We want one arm design for all four corners of a racing quadcopter, 12,000 a year, cheap enough to sell as a spare.

Datum is the craft's centre, along the arm's axis. The motor's axis is at 110 mm. Its foot takes four M3 screws from below, on diagonals at 45 degrees to the arm, one pair at 8 mm radius and one at 9.5 mm; which diagonal is wider depends on the motor. A 4 mm screw head sticks 0.4 mm out of the foot's centre.

At the root, plates above and below grip the arm out to 43.5 mm. M3 screws pass at 37 mm on the axis and at 21.3 mm, 3.2 mm off it. That offset is to the left on two corners and to the right on the others. The arms lie in one plane, 53.5 degrees from the nose or tail, and meet at the centre.

The motor lifts 13 N. A hard landing may bring 100 N.

Price and a one-outline rule point to a flat piece, so the arm is routed from 4 mm woven carbon-fibre epoxy laminate, with half its fibres running along the arm. Turned over, it suits the corners where the root screw lies on the other side.

The weakest section is at the 37 mm screw hole, where 11.4 mm of width remains. There 13 N gives 13 x 73 / 30 = 32 MPa, comfortable for the laminate at roughly 500 MPa. The 100 N landing gives about 240 MPa, and the arm holds to 500 x 30 / 73 = 205 N. Phenolic sheet, at roughly 110 MPa, would hold to some 45 N. That is less than half the landing load, so phenolic sheet won't do. Carbon costs more than phenolic, but racing arms are commonly cut from it and sold as spares. It also conducts, so the motor's leads need sound insulation wherever they touch the arm.

Four slots at the foot, 3.2 mm wide, cover both 8 and 9.5 mm radius, so the motor fits either way round. A 7 mm hole clears the projecting screw head. The root is cut to a skewed, blunt wedge that leaves about 0.3 mm to its neighbours. Beyond the motor the arm ends in a small nose with a 3.5 mm hole.

CAD program (FreeCAD, mm):

```python
"""Arm. One arm serves all four corners: two lie face down."""

import FreeCAD as App
import Part
from FreeCAD import Vector
from math import asin, atan2, cos, hypot, pi, radians, sin

MOTOR_R, ARM_ANGLE = 110, 53.5
ARM_T = 4  # woven carbon-fibre epoxy laminate, half its fibres along x
M3_HOLE = 3.2
STACK = 30.5  # standard 30.5 x 30.5 M3 board pattern
ARM_SCREW_R = 37
ARM_EYE_X = 123.5
ARM_EYE_D = 3.5
ARM_SHAFT_HOLE = 7
FOOT_R = (8, 9.5)  # standard 16 x 19 M3 motor foot


def rim(wheel, way):
    """The point of a wheel where the belt runs in the direction way."""
    x, y, r = wheel
    return Vector(x + r * sin(way), y - r * cos(way), 0)


def belt(wheels):
    """The face inside a belt that runs anticlockwise round wheels (x, y, r); a negative r presses in from outside."""
    following = wheels[1:] + wheels[:1]
    ways = []
    for (x0, y0, r0), (x1, y1, r1) in zip(wheels, following):
        ways.append(atan2(y1 - y0, x1 - x0) - asin((r1 - r0) / hypot(x1 - x0, y1 - y0)))
    edges = []
    for wheel, next_wheel, way, next_way in zip(wheels, following, ways, ways[1:] + ways[:1]):
        start, end = rim(wheel, way), rim(next_wheel, way)
        turn = (next_way - way) % (2 * pi)
        if next_wheel[2] < 0:
            turn -= 2 * pi
        edges.append(Part.LineSegment(start, end).toShape())
        edges.append(Part.Arc(end, rim(next_wheel, way + turn / 2), rim(next_wheel, next_way)).toShape())
    return Part.Face(Part.Wire(edges))


STACK_ON_ARM = (hypot(STACK, STACK) / 2 * cos(radians(45 - ARM_ANGLE)), hypot(STACK, STACK) / 2 * sin(radians(45 - ARM_ANGLE)))
ARM_FLANK = [(122.5, 0, 6), (124, 9.3, -2.5), (116.7, 6.7, 5), (110, 16.5, -6), (103.3, 6.7, 5), (88.5, 20.3, -14), (70, 205.5, -200)]
ARM_ROOT = [(12.8, 8, 1), (5.2, 2.4, 1), (5.2, -5, 1), (7.4, -8, 1)]  # the four roots lie 0.3 apart
ARM_OUTLINE = ARM_FLANK + ARM_ROOT + [(x, -y, r) for x, y, r in reversed(ARM_FLANK[1:])]


def motor_slots():
    slots = []
    for angle in (45, 135, 225, 315):
        a = radians(angle)
        slots.append(belt([(MOTOR_R + r * cos(a), r * sin(a), M3_HOLE / 2) for r in FOOT_R]))
    return slots


def hole(x, y, radius):
    return Part.makeCylinder(radius, ARM_T + 2, Vector(x, y, -1))


part = belt(ARM_OUTLINE).extrude(Vector(0, 0, ARM_T))
cutters = [slot.extrude(Vector(0, 0, ARM_T)) for slot in motor_slots()]
cutters.append(hole(MOTOR_R, 0, ARM_SHAFT_HOLE / 2))
cutters.append(hole(ARM_EYE_X, 0, ARM_EYE_D / 2))
for x, y in ((ARM_SCREW_R, 0), STACK_ON_ARM):
    cutters.append(hole(x, y, M3_HOLE / 2))

result = part.cut(cutters)
Part.show(result)
```
